This lever turns on a vertical motor shaft and steers both front wheels of a 129 kg outdoor robot through two tie rods.

Requirements, measured from the shaft's axis with x rearward:
- It is carried by a hub with an 18 mm spigot.
- The tie rods' ball ends, 22 mm across with M8 bolts, sit above it at x = 110, 54 mm to each side.
- It swings 41° each way under control. If control fails, it must meet a fixed 14 mm pin at x = -48 between 42° and 45°.
- Motor torque is 12 N m rated, 24 N m peak.
- It works in the open, just behind the front wheels' spray.

One piece.

All the interfaces lie in one plane, so the lever is a flat laser-cut plate of S235, 4.76 mm thick, welded to its hub and coated.

Two arms reach back to 8.2 mm holes for the tie rod bolts. The triangular window between them saves a little under 0.1 kg.

Two horns straddle the stop pin. Their flanks are radial, at 128.6° from the rearward axis. The pin takes up asin(7/48) = 8.4°, so contact comes at 180 - 128.6 - 8.4 = 43°, 2° past the working range. The horns reach 58 mm, beyond the contact at 47.5 mm.

At peak torque the pin pushes with 24 N m / 47.5 mm = 505 N. The horn is about 22 mm wide at its root, 19.5 mm further in, which gives some 26 MPa.

The model, in FreeCAD:

```python
"""Steering lever."""

import math
import FreeCAD as App
import Part
from FreeCAD import Vector

PLATE = 4.76
LEVER_EYE = (110, 54)
LEVER_SWING = 41
LEVER_STOP, STOP_PIN_R, STOP_PIN_D, HORN_R = LEVER_SWING + 2, 48, 14, 58
SIDES = (-1, 1)  # left, right


def polar(r, angle, *rest):
    return (r * math.cos(math.radians(angle)), r * math.sin(math.radians(angle)), *rest)


def outline(points):
    """A face through corners (u, v). A third size rounds the corner."""
    corners = []
    for before, here, after in zip([points[-1], *points], points, [*points[1:], points[0]]):
        p, size = Vector(here[0], here[1], 0), here[2]
        a = (Vector(before[0], before[1], 0) - p).normalize()
        b = (Vector(after[0], after[1], 0) - p).normalize()
        half = a.getAngle(b) / 2
        back = size / math.tan(half)
        crest = p + (a + b).normalize() * (size / math.sin(half) - size)
        corners.append((p + a * back, crest, p + b * back))
    edges = []
    for (start, crest, end), following in zip(corners, [*corners[1:], corners[0]]):
        edges.append(Part.Arc(start, crest, end).toShape())
        edges.append(Part.LineSegment(end, following[0]).toShape())
    return Part.Face(Part.Wire(edges))


def make_steering_lever():
    """Its horns meet the stop just beyond the controller's range."""
    horn = 180 - LEVER_STOP - math.degrees(math.asin(STOP_PIN_D / 2 / STOP_PIN_R))
    half = [(LEVER_EYE[0] + 12, LEVER_EYE[1] + 18, 11), (10, 27, 10), polar(HORN_R, horn - 16, 4), polar(HORN_R, horn, 3), polar(28, horn, 8)]
    up = Vector(0, 0, PLATE)
    lever = outline(half + [(x, -y, r) for x, y, r in half[::-1]]).extrude(up)
    window = outline([(32, 0, 7), (LEVER_EYE[0] - 8, -36, 7), (LEVER_EYE[0] - 8, 36, 7)]).extrude(up)
    holes = [Part.makeCylinder(18.2 / 2, PLATE)]
    holes += [Part.makeCylinder(8.2 / 2, PLATE, Vector(LEVER_EYE[0], s * LEVER_EYE[1], 0)) for s in SIDES]
    return lever.cut([window, *holes])


result = make_steering_lever()
Part.show(result)
```
